- Purpose: close the hand hole through which a fitter reaches a cable clamp inside a robot's hollow arm.
- Datum: the centre of the hole, on the arm's outer face.
- The hole is 34 mm across. Round it is a flat machined pad, 56 mm wide and 42 mm high.
- Two M4 threads stand 22 mm to the left and right of the datum. They go right through the arm's wall, which is 7.5 mm thick at the pad; the harness runs behind it.
- No load but its own weight as the arm swings. It must keep chips out and leave no screw heads standing proud.
- On the outside, a round cap begins 28 mm above the datum.
- Opened only when the harness is changed.
- 60 a year.

A lid without load can be plastic. For 60 a year I print it in PA12, which needs no tool, and paint it with the arm's other covers.

The base is a plate of 56 by 42 mm that matches the pad, with 4 mm corners. It is 7 mm thick for the sake of the screws: an M4 head needs a 4 mm counterbore to lie flush, and 3 mm remain beneath it. The counterbores are 8 mm wide and leave 2 mm to the plate's ends. An M4 × 10 screw then reaches 7 mm into the arm.

In the middle, a block 26 mm wide stands 16 mm out from the pad, with a bevel at its upper edge. It stays 5 mm clear of both counterbores, so a hex key goes in straight. The back is flat and overlaps the hole by at least 4 mm all round.

The part in CadQuery (millimetres):

```python
"""Clamp cover. The brief's datum lies at (0, 0, 606); -Y points out of the arm and +Z up."""

import cadquery as cq

CLEARANCE = {3: 3.4, 4: 4.5, 5: 5.5, 6: 6.6, 8: 9, 10: 11, 12: 13.5, 16: 17.5}
COUNTERBORE = {3: 6.5, 4: 8, 5: 10, 6: 11, 8: 15, 10: 18, 12: 20, 16: 26}

width, height = 56, 42
thick = 7
z = 606
screws = [(-22, 0), (22, 0)]

plate = (
    cq.Workplane("XZ", origin=(0, 0, z))
    .rect(width, height)
    .extrude(thick)
    .edges("|Y")
    .fillet(4)
)
boss = (
    cq.Workplane("YZ", origin=(0, 0, z))
    .polyline([(0, -height / 2), (-16, -height / 2), (-16, 10), (-11, height / 2), (0, height / 2)])
    .close()
    .extrude(13, both=True)
)
cover = (
    plate.union(boss)
    .copyWorkplane(cq.Workplane("XZ", origin=(0, -thick, z)))
    .pushPoints(screws)
    .cboreHole(CLEARANCE[4], COUNTERBORE[4], thick - 3)
)

result = cover
```
